- Closes the open end of a plastic can round a small brushed motor that spins a ball-throwing wheel.
- Volume: 12,000 a year.
- Datum: the can's end face, on its axis.
- Can: about 50 mm outside and 45 mm inside. Four posts take 2.2 mm screws on a 42 mm circle, at 0°, 90°, 180° and 270°.
- Inside, the motor's plug comes to 1.5 mm from the end face.
- The motor's lead leaves through a 6 mm wide notch in the can's wall, at 68° and open at the end face. The cap shuts the notch and so keeps the lead's bushing in. The bushing's flange lies against the can's outside and stands 0.25 mm above the end face, so the cap can't overhang the can there.
- The motor is rated 30 W and warms the can.
- Two such heads roll past each other, so each millimetre beyond the end face costs them travel.
- The cap comes off at the depot to unplug the motor. Stray balls hit it.

With 1.5 mm free inside and every millimetre outside unwelcome, the cap is a flat disc without a rim or spigot. The four screws centre it. It is 50 mm across, flush with the can, and 2.5 mm thick, enough for ABS to take a ball's hit between screws.

The clearance holes are 2.6 mm and lie 4 mm from the edge. Four 3 mm vents on a 20 mm circle let warm air out and are far too small for a finger. They give only 28 mm² in all, so the can's temperature in long drills must be tested.

The outer edge has a 1 mm radius, because the caps pass close to another head and to hands. Injection moulding suits the number. The disc is gated at its centre, so it fills evenly and stays flat, and all holes lie in the tool's direction.

CAD program (build123d, mm):

```python
"""Motor cap."""

from functools import cache
from math import acos, copysign, cos, radians, sin, tan
from build123d import *

ADD, CUT = Mode.ADD, Mode.SUBTRACT
DRAFT = 1
WALL = 2.5
CLEAR = {2.2: 2.6, 2.9: 3.4, 3: 3.4, 3.5: 4, 4: 4.5, 4.2: 4.7, 4.8: 5.5, 5: 5.5}
CAN_D = 50
CAP_PCD = 42
CAP_VENT_PCD = 20


def polar(r, angle, at=(0, 0)):
    return at[0] + r * cos(radians(angle)), at[1] + r * sin(radians(angle))


def circle_of(count, pcd, first=0):
    return [polar(pcd / 2, first + 360 * k / count) for k in range(count)]


def turns(corners):
    """Each corner with its radius and the directions of the sides that reach and leave it."""
    points = [Vector(x, y) for x, y, _ in corners]
    for k, point in enumerate(points):
        yield point, corners[k][2], (point - points[k - 1]).normalized(), (points[(k + 1) % len(points)] - point).normalized()


def outline(corners):
    """A sketch of straight sides and tangent arcs, from corners (x, y, radius) counter-clockwise."""
    bends = []
    for point, r, come, go in turns(corners):
        half = acos(come.dot(go)) / 2
        reach = r * tan(half)
        bends.append((point - come * reach, point + (go - come).normalized() * (r / cos(half) - r), point + go * reach, r))
    edges = []
    for k, (start, middle, end, r) in enumerate(bends):
        edges.append(Edge.make_line(bends[k - 1][2], start))
        if r:
            edges.append(Edge.make_three_point_arc(start, middle, end))
    return Face(Wire(edges))


def edges_at(shape, z, plane=Plane.XY):
    return [e for e in shape.edges() if all(abs(plane.to_local_coords(e @ t).Z - z) < 1e-3 for t in (0, 0.5, 1))]


def tapered(at, d, z0, z1, draft=DRAFT, plane=Plane.XY, edge=0):
    """A round post that narrows from z0 to z1, with its far edge rounded."""
    foot = Plane(plane.from_local_coords((*at, z0)), x_dir=plane.x_dir, z_dir=plane.z_dir * copysign(1, z1 - z0))
    high = abs(z1 - z0)
    post = Solid.make_cone(d / 2, d / 2 - high * tan(radians(draft)), high, foot) if draft else Solid.make_cylinder(d / 2, high, foot)
    return post.fillet(edge, edges_at(post, z1, plane)) if edge else post


def holes(points, d, z0, z1, draft=0, plane=Plane.XY, edge=0):
    add([tapered(at, d, z0, z1, draft, plane, edge) for at in points], mode=CUT)


def turned(profile, mode=ADD):
    """Revolves corners (diameter, z) or (diameter, z, radius) about Z."""
    revolve(Plane.XZ * outline([(p[0] / 2, p[1], p[2] if len(p) > 2 else 0) for p in profile]), Axis.Z, mode=mode)


CAP_SCREWS = circle_of(4, CAP_PCD)


@cache
def make_motor_cap():
    with BuildPart() as cap:
        turned([(0, 0), (CAN_D, 0), (CAN_D - 0.2, WALL, 1), (0, WALL)])
        holes(CAP_SCREWS, CLEAR[2.2], 0, WALL)
        holes(circle_of(4, CAP_VENT_PCD, 30), 3, 0, WALL)
    return cap.part


result = make_motor_cap()
```
